Each rotor drive of our quadcopter is open at the top once the body is closed. This part covers it, keeps fingers and grass off the gears and lets out heat: the motor below sheds about 4 W.

Sizes in mm; x is measured outward from the rotor axis, z from the ground. The body's deck lies at z 143 from x −32 to −8. From there its edge slopes down to z 132 at x 3 and runs on level round the outer end, where the pod's radius is 18.5. A 4.1 boss at x −25.5, flush with the deck, takes a 2 mm screw. A guard's band lies directly below z 132.

Inside turn a gear 22.6 across, up to z 144.8, and a motor shaft at x −13.2, up to z 145.3. The gear's 7.6 hub passes upward to z 147.6, where the propeller's 9.4 neck begins. Blades sweep above z 151. Make 200,000 a year.

The height is nearly settled by the neighbours: the motor's shaft ends at 145.3 and the propeller's neck starts at 147.6. I put the roof between 145.9 and 147, which leaves 0.6 mm on each side of a 1.1 mm wall.

The cover's lower edge follows the step in the body: flat on the deck, then down to a skirt round the outer end. One screw in the tail holds it. The boss fills the tail, so the head has a solid 1.4 mm seat. A small lip, 38.8 mm across, finishes the skirt's foot just above the guard's band.

The hole over the rotor is 10.8 mm wide and clears the turning hub by 1.6 mm all round. Three upright slots in each side, 1.4 mm wide, let warm air out and keep fingers away from the gear.

It is moulded in ABS. The parting follows the stepped edge, and a slide on each side forms the slots.

The part in build123d (millimetres):

```python
"""Pod cover."""

import math
from build123d import *

SEAM_Z = 129
WALL = 1.3
THIN_WALL = 1.1
BOSS_DRAFT = 0.6
CLEAR_D = 2.3
WELL_D = 4.3
WELL_BOSS_D = 6.6
WELL_FLOOR = 1.4
POD_SEAM = (SEAM_Z, 19, 60, 0)
POD_PEAK = (145.5, 16, 37, 0)
COVER_TOP = (147, 15.7, 30.5, 0)
TAIL_FULLNESS = 0.7
DECK_Z = 143
COVER_TAIL = 32
SKIRT_Z, SKIRT_TOP_X, SKIRT_FOOT_X = 132, -8, 3
COVER_VENTS_X, COVER_VENT_W, COVER_VENT_Z = (5, 8, 11), 1.4, (134.5, 143)
COVER_SCREW_X = -25.5
COVER_HOLE_D = 10.8
COVER_EDGE = 0.8
SKIRT_FLARE_D, SKIRT_FLARE_H = 38.8, 2.2


def slope(angle):
    return math.tan(math.radians(angle))


def pod_row(low, high, z, wall=0.0):
    """Radius, tail and centre of a pod's wall at height z, one wall further in."""
    lean = [(b - a) / (high[0] - low[0]) for a, b in zip(low[1:], high[1:])]
    radius, tail, centre = (a + k * (z - low[0]) for a, k in zip(low[1:], lean))
    return z, radius - wall * math.hypot(1, lean[0]), tail - wall * math.hypot(1.4, lean[1] - lean[2]), centre


def pod_section(z, radius, tail, centre):
    tip, knee = (centre - tail, 0, z), centre - TAIL_FULLNESS * tail
    left, right = (centre, radius, z), (centre, -radius, z)
    return Wire([Edge.make_three_point_arc(right, (centre + radius, 0, z), left),
                 Edge.make_bezier(left, (knee, radius, z), tip), Edge.make_bezier(tip, (knee, -radius, z), right)])


def pod(low, high, z0, z1, wall=0.0):
    return Solid.make_loft([pod_section(*pod_row(low, high, z, wall)) for z in (z0, z1)], ruled=True)


def turned(*profile):
    """A solid of revolution about z through (diameter, z) corners."""
    return Solid.revolve(Face(Wire.make_polygon([(d / 2, 0, z) for d, z in profile])), 360, Axis.Z)


def post(d, tip_z, root_z, draft=BOSS_DRAFT):
    """A round boss, or the pin that cores one: d across at its tip, and wider by its draft toward the root."""
    return turned((0, tip_z), (d, tip_z), (d + 2 * slope(draft) * abs(root_z - tip_z), root_z), (0, root_z))


def well(seat_z, mouth_z, through_z, d=WELL_D, hole=CLEAR_D):
    """The counterbore that a screw's head lies in, and the hole for its shank."""
    return turned((0, mouth_z), (d + 2 * slope(BOSS_DRAFT) * abs(mouth_z - seat_z), mouth_z), (d, seat_z), (hole, seat_z), (hole, through_z), (0, through_z))


def slab(xs, ys, zs):
    low, high = zip(*(sorted(pair) for pair in (xs, ys, zs)))
    return Solid.make_box(*(b - a for a, b in zip(low, high)), Plane(low))


def across(corners, y0, y1):
    """A prism along y through (x, z) corners."""
    return Solid.extrude(Face(Wire.make_polygon([(x, y0, z) for x, z in corners])), (0, y1 - y0, 0))


def skirt_cut():
    """What the pod cover takes the place of: all above the deck, and the outer end down to the skirt's foot."""
    above, beyond = DECK_Z + 6, POD_SEAM[1] + 4
    corners = [(-COVER_TAIL - 1, above), (-COVER_TAIL - 0.4, DECK_Z), (SKIRT_TOP_X, DECK_Z), (SKIRT_FOOT_X, SKIRT_Z), (beyond, SKIRT_Z), (beyond, above)]
    return across(corners, -beyond, beyond)


COVER_SEAT = (DECK_Z, pod_row(POD_SEAM, POD_PEAK, DECK_Z)[1], COVER_TAIL, 0)
COVER_SEAT_Z = DECK_Z + WELL_FLOOR


def cover_vents(y0, y1):
    return [slab((x - COVER_VENT_W / 2, x + COVER_VENT_W / 2), (y0, y1), COVER_VENT_Z) for x in COVER_VENTS_X]


def skirt_flare():
    """The lip at the foot of the cover's round end."""
    top = SKIRT_Z + SKIRT_FLARE_H
    top_d = 2 * pod_row(COVER_SEAT, COVER_TOP, top)[1] - 0.2
    return turned((0, SKIRT_Z - 1), (SKIRT_FLARE_D + 0.2, SKIRT_Z - 1), (SKIRT_FLARE_D - 0.1, SKIRT_Z + 0.7), (top_d, top), (0, top))


top, below = COVER_TOP[0], DECK_Z - 1
with BuildPart() as cover:
    add(pod(COVER_SEAT, COVER_TOP, SKIRT_Z - 1, top))
    fillet(cover.edges().group_by(Axis.Z)[-1], COVER_EDGE)
    add(skirt_flare())
    with BuildPart(mode=Mode.SUBTRACT):
        add(pod(COVER_SEAT, COVER_TOP, SKIRT_Z - 2, top - THIN_WALL, WALL))
        # the screw's boss fills the tail
        add([Pos(COVER_SCREW_X, 0) * post(WELL_BOSS_D, below, top), slab((-COVER_TAIL, COVER_SCREW_X - 1.5), (-8, 8), (below, top))], mode=Mode.SUBTRACT)
    add(skirt_cut(), mode=Mode.INTERSECT)
    add([Pos(COVER_SCREW_X, 0) * well(COVER_SEAT_Z, top + 1, below), post(COVER_HOLE_D, DECK_Z, top + 1, 0), *cover_vents(-22, 22)], mode=Mode.SUBTRACT)

result = cover.part
```
